A small brushed motor drives each foot of a toy robot through a crown gear, and this pinion joins the two. With two motors per robot, 400,000 pinions are needed a year.

- Motor shaft: 2 mm, knurled, standing 9 mm out of the motor's front.
- The crown gear's axis crosses the shaft's line at a right angle, 15.3 mm from the motor's front. Use that axis as the datum.
- The crown gear has 26 teeth, cut for a 10-tooth pinion of module 0.5, 20 deg, shifted by +0.3 module. Its teeth lie 6.5 to 7.6 mm from the datum.
- Stay at least 4 mm from the datum, where the crown gear's own pinion turns.
- Up to 0.0015 N m and 13,000 rpm, with sudden reversals.
- Assembly workers press it on by hand and should not have to measure how far.

The load is tiny: 0.0015 N m on a 2.5 mm pitch radius is 0.6 N at the teeth. Speed, quiet running and grip on the shaft matter more, so the pinion is injection moulded in acetal.

The bore is 1.96 mm, a 0.04 mm press on the knurled shaft. It is blind and 4.5 mm deep: the worker pushes until the shaft's end stops it, and the position is right. The shaft ends 6.3 mm from the crown gear's axis, so the teeth in mesh, at 6.5 to 7.6 mm, have steel behind them. The closed end adds 0.9 mm and finishes 5.4 mm from the axis, inside the limit.

Ten teeth leave a root diameter of 4.05 mm, so 1.0 mm of acetal surrounds the bore to carry the press. The teeth run the full length and lie in one half of the mould, which opens straight.

The model, in build123d:

```python
"""Motor pinion. z = 0 is its open end, 10.8 mm from the crown gear's axis; +z points toward that axis."""

import math
from build123d import *

PRESS, LEAD_IN = 0.04, 0.4


def polar(radius, degrees, centre=(0, 0)):
    return centre[0] + radius * math.cos(math.radians(degrees)), centre[1] + radius * math.sin(math.radians(degrees))


def rim(points, radii):
    """A closed wire through the points, each corner rounded."""
    ends = []
    for i, (p, r) in enumerate(zip(points, radii)):
        a, b = points[i - 1] - p, points[(i + 1) % len(points)] - p
        if not r:
            ends.append((p, None, p))
            continue
        half = math.radians(a.get_angle(b)) / 2
        room = [v.length * (0.48 if radii[j % len(points)] else 0.95) for v, j in ((a, i - 1), (b, i + 1))]
        run = min(r / math.tan(half), *room)
        bulge = run * math.tan(half) * (1 / math.sin(half) - 1)
        a, b = a.normalized(), b.normalized()
        ends.append((p + a * run, p + (a + b).normalized() * bulge, p + b * run))
    edges = []
    for i, (start, middle, end) in enumerate(ends):
        if middle is not None:
            edges.append(Edge.make_three_point_arc(start, middle, end))
        edges.append(Edge.make_line(end, ends[(i + 1) % len(ends)][0]))
    return Wire(edges)


def turned(profile, at=(0, 0), on=Plane.XY):
    """The profile (radius, height, corner radius) turned about the plane's normal through at."""
    face = Face(rim([Vector(c[0], 0, c[1]) for c in profile], [c[2] if len(c) > 2 else 0 for c in profile]))
    return Solid.revolve(face, 360, Axis.Z).moved(on.location * Pos(*at) * Rot(0, 0, 37))


def bore(d, mouth, end, at=(0, 0), lead=LEAD_IN):
    """A plain hole for a steel pin or shaft, with a lead-in at its mouth."""
    way, r = math.copysign(1, end - mouth), d / 2
    return turned([(0, mouth - way * 0.1), (r + lead + 0.1, mouth - way * 0.1), (r, mouth + way * lead), (r, end), (0, end)], at)


MODULE = 0.5
PINION_TEETH = 10
SHIFT = 0.3
BACKLASH = 0.05
MOTOR_SHAFT_D = 2
MOTOR_PINION_L = 4.5


def involute(angle):
    return math.tan(angle) - angle


def tooth_half_angle(module, teeth, shift, radius):
    pitch, alpha = module * teeth / 2, math.radians(20)
    thick = module * (math.pi / 2 + 2 * shift * math.tan(alpha)) - BACKLASH * module / MODULE
    return thick / pitch / 2 + involute(alpha) - involute(math.acos(min(pitch * math.cos(alpha) / radius, 1)))


def teeth_on(module, teeth, shift, z0, z1):
    """A spur gear of 20 degrees, with a tooth on +x."""
    pitch = module * teeth / 2
    root, tip = pitch + module * (shift - 1.25), pitch + module * (shift + 0.95)
    low, edges = max(pitch * math.cos(math.radians(20)), root + 0.05), []
    for k in range(teeth):
        def on(radius, way, k=k):
            return Vector(*polar(radius, 360 * k / teeth + way * math.degrees(tooth_half_angle(module, teeth, shift, radius))), z0)
        middle = low + 0.45 * (tip - low)
        edges += [Edge.make_line(on(root, -1), on(low, -1)), Edge.make_three_point_arc(on(low, -1), on(middle, -1), on(tip, -1)), Edge.make_line(on(tip, -1), on(tip, 1)),
                  Edge.make_three_point_arc(on(tip, 1), on(middle, 1), on(low, 1)), Edge.make_line(on(low, 1), on(root, 1)), Edge.make_line(on(root, 1), on(root, -1, k + 1))]
    return Solid.extrude(Face(Wire(edges)), (0, 0, z1 - z0))


with BuildPart() as gear:
    add(teeth_on(MODULE, PINION_TEETH, SHIFT, 0, MOTOR_PINION_L + 0.9))
    add(bore(MOTOR_SHAFT_D - PRESS, 0, MOTOR_PINION_L, lead=0.15), mode=Mode.SUBTRACT)  # blind: it stops on the shaft's end

result = gear.part
```
